Nitrogen for a wafer oven passes a small shut-off valve and then a manifold. I need the rigid link between them, which is also the only thing that holds the valve up.

Measure from the mouth of the manifold's fitting. The valve's mouth faces it, on the same axis, 25 mm away. Both are twin-ferrule sockets for 4 mm pipe, 6 mm deep. The valve weighs 25 g, and its centre of mass is 53 mm from the datum. Flow is 6 l/min at about 10 kPa above the room; little of that pressure should be lost here. The gas goes straight on to coated wafers, so nothing may rust or shed. 400 a year.

The sockets set the outside at 4 mm and the length at 25 + 6 + 6 = 37 mm, straight. What remains to choose is metal and wall.

I take annealed 316 tube: it stays clean in nitrogen, and ferrules grip soft tube well. Flexible hose would let the valve hang.

A 0.5 mm wall leaves a 3 mm bore. At 6 l/min the gas runs at 100 cm³/s over 7.1 mm², or 14 m/s, whose dynamic pressure is about 0.1 kPa out of 10. The valve's weight bends the pipe with 0.25 N x 53 mm = 13 N mm; over a section modulus of 4.3 mm³ that is 3 MPa, so the wall has plenty in hand.

The tube is cut square and deburred inside and out, so that it seats fully, then washed and blown dry with clean nitrogen, so that no chips travel downstream.

The model, in build123d:

```python
"""Purge pipe, along z from its end in the valve's socket; the mouth of the manifold's fitting, the brief's datum, is at z = 31."""

import math
from build123d import *

def row(first, pitch, count):
    return [first + k * pitch for k in range(count)]


GAS_Y = (114, 128)
GAS_GALLERY = (397, 118.5)
GAS_LEVELS = row(87, 11, 5)
MINI_AXIS = 4.8
MINI_REACH = 15
GAS_VALVE = (357, GAS_Y[1] + MINI_AXIS, GAS_LEVELS[0])
GAS_PIPE_D, GAS_PIPE_WALL, GAS_PIPE_SOCKET = 4, 0.5, 6
GAS_PIPE_LENGTH = GAS_GALLERY[0] - MINI_REACH - GAS_VALVE[0] + 2 * GAS_PIPE_SOCKET


def bent(points, radii, closed=False):
    """A wire through points, each corner rounded by its radius."""
    points, corners = [Vector(p) for p in points], []
    for k, (corner, radius) in enumerate(zip(points, radii)):
        if not radius:
            corners.append([corner])
            continue
        before, after = ((points[(k + i) % len(points)] - corner).normalized() for i in (-1, 1))
        half = math.radians(before.get_angle(after)) / 2
        reach, rise = radius / math.tan(half), radius / math.sin(half) - radius
        corners.append([corner + before * reach, corner + (before + after).normalized() * rise, corner + after * reach])
    edges = []
    for this, following in zip(corners, corners[1:] + (corners[:1] if closed else [])):
        if len(this) == 3:
            edges.append(Edge.make_three_point_arc(*this))
        if (following[0] - this[-1]).length > 1e-6:
            edges.append(Edge.make_line(this[-1], following[0]))
    return Wire(edges)


def outline(corners, mode=Mode.ADD):
    """A polygon in the open sketch; a third number rounds that corner."""
    add(Face(bent([c[:2] for c in corners], [c[2] if len(c) > 2 else 0 for c in corners], closed=True)), mode=mode)


def turned(profile, mode=Mode.ADD):
    """Revolves a profile of (radius, z) about z."""
    with BuildSketch(Plane.XZ) as section:
        outline(profile)
    revolve(section.sketch, Axis.Z, mode=mode)


bore = GAS_PIPE_D - 2 * GAS_PIPE_WALL
d = GAS_PIPE_D
length = GAS_PIPE_LENGTH

with BuildPart() as sleeve:
    turned([(bore / 2, 0), (d / 2, 0), (d / 2, length), (bore / 2, length)])

result = sleeve.part
```
